The hub takes the motor's torque, 2.6 N m at peak, into a floating coupling inside a strain wave gear. Heights run from the cam's outer face, z = 0, positive towards the motor.

- Motor shaft: 11 mm, with a 4 x 4 mm key to DIN 6885.
- Coupling slider: 36 mm outside, 26.6 mm bore, lower face at z = -12.08. Below it stand two opposite lugs, 7.98 mm wide and 2.5 mm high, from 13.3 to 18 mm radius. Leave 0.08 mm under the face.
- The slider moves 0.3 mm each way along its lugs. The cam's bore is 26.6 mm.
- A 1 mm washer with a 26.2 mm bore lies at z = 0.08, held by a 26 mm DIN 471 snap ring.
- Screw heads of the output reach z = -23; the motor side is free to z = 10.

Greased, 3,000 rpm mean. Make 10,000 a year.

Everything but slots and keyway is round, so C45 bar is turned, milled and broached. The 26 mm body fits the snap ring and leaves 0.3 mm all round in the cam's bore. A 36 mm flange, 3 mm thick, backs the whole slider and ends at z = -15.2, nearly 8 mm clear of the screw heads.

The two 8 mm slots run through the flange, so a cutter makes them from the end. They start 9.5 mm from the centre. Their 2.5 mm corners are then finished at 12 mm, inside the lugs' nearest edge even at full float. A 25.4 mm neck beside the flange removes the corner radius that would catch the slider's bore.

The key bears with 2.6 / 0.0055 = 473 N. On about 1.8 x 20 mm of keyway that is 13 MPa, so the keyway needs no hardening. The snap-ring groove is 24.9 x 1.3 mm, and the body stands 5 mm proud of the cam.

The model, in CadQuery:

```python
"""Hub. z = 0 lies in the cam's face; the keyway points along x."""

import cadquery as cq

CAM_WIDTH = 11
RECESS_DEPTH = 3
SLIDER_D = 36
SLIDER_THICKNESS = 4
SLOT_WIDTH = 8
SLOT_CORNER = 2.5
END_PLAY = 0.08
HUB_SLOT_END, HUB_SLOT_UNDERCUT = 9.5, 0.2
HUB_D, HUB_LENGTH, HUB_PROUD, HUB_CHAMFER = 26, 20.2, 5, 0.5
FLANGE_D = SLIDER_D
NECK_D, NECK_WIDTH = 25.4, 1  # undercut at the flange, so that the slider has all its float
SHAFT_D, KEY_WIDTH, KEY_OVER, KEY_ANGLE = 11, 4, 12.8, 25  # H7 bore with a DIN 6885 keyway for a 4 x 4 key
WASHER_THICKNESS = 1
CLIP_GROOVE_D, CLIP_GROOVE_WIDTH, CLIP_THICKNESS = 24.9, 1.3, 1.2
EDGE = 0.3
RECESS_FLOOR = RECESS_DEPTH - CAM_WIDTH
FLANGE_FACE = RECESS_FLOOR - SLIDER_THICKNESS - 2 * END_PLAY
HUB_BACK = HUB_PROUD - HUB_LENGTH
CLIP_SEAT = END_PLAY + WASHER_THICKNESS
CLIP_GROOVE_TOP = CLIP_SEAT + CLIP_THICKNESS + END_PLAY

body, groove, groove_bottom = HUB_D / 2, CLIP_GROOVE_D / 2, CLIP_GROOVE_TOP - CLIP_GROOVE_WIDTH
section = [
    (SHAFT_D / 2, HUB_BACK),
    (FLANGE_D / 2, HUB_BACK),
    (FLANGE_D / 2, FLANGE_FACE),
    (NECK_D / 2, FLANGE_FACE),
    (NECK_D / 2, FLANGE_FACE + NECK_WIDTH),
    (body, FLANGE_FACE + NECK_WIDTH),
    (body, groove_bottom),
    (groove, groove_bottom),
    (groove, CLIP_GROOVE_TOP),
    (body, CLIP_GROOVE_TOP),
    (body, HUB_PROUD),
    (SHAFT_D / 2, HUB_PROUD),
]
hub = (
    cq.Workplane("XZ")
    .polyline(section)
    .close()
    .revolve(360, (0, 0), (0, 1))
    .edges(cq.selectors.RadiusNthSelector(-1))
    .chamfer(EDGE)
    .edges(cq.selectors.RadiusNthSelector(0))
    .chamfer(EDGE)
    .faces(">Z")
    .edges(cq.selectors.RadiusNthSelector(-1))
    .chamfer(HUB_CHAMFER)
)

back = cq.Workplane("XY", origin=(0, 0, HUB_BACK))
slots = (
    back.polarArray(HUB_SLOT_END + FLANGE_D / 4, -KEY_ANGLE, 360, 2)
    .rect(FLANGE_D / 2, SLOT_WIDTH)
    .extrude(FLANGE_FACE - HUB_BACK + HUB_SLOT_UNDERCUT)
    .edges("|Z")
    .fillet(SLOT_CORNER)
)
keyway = back.box(KEY_OVER - SHAFT_D / 2, KEY_WIDTH, HUB_LENGTH, centered=(False, True, False))

result = hub.cut(slots).cut(keyway)
```
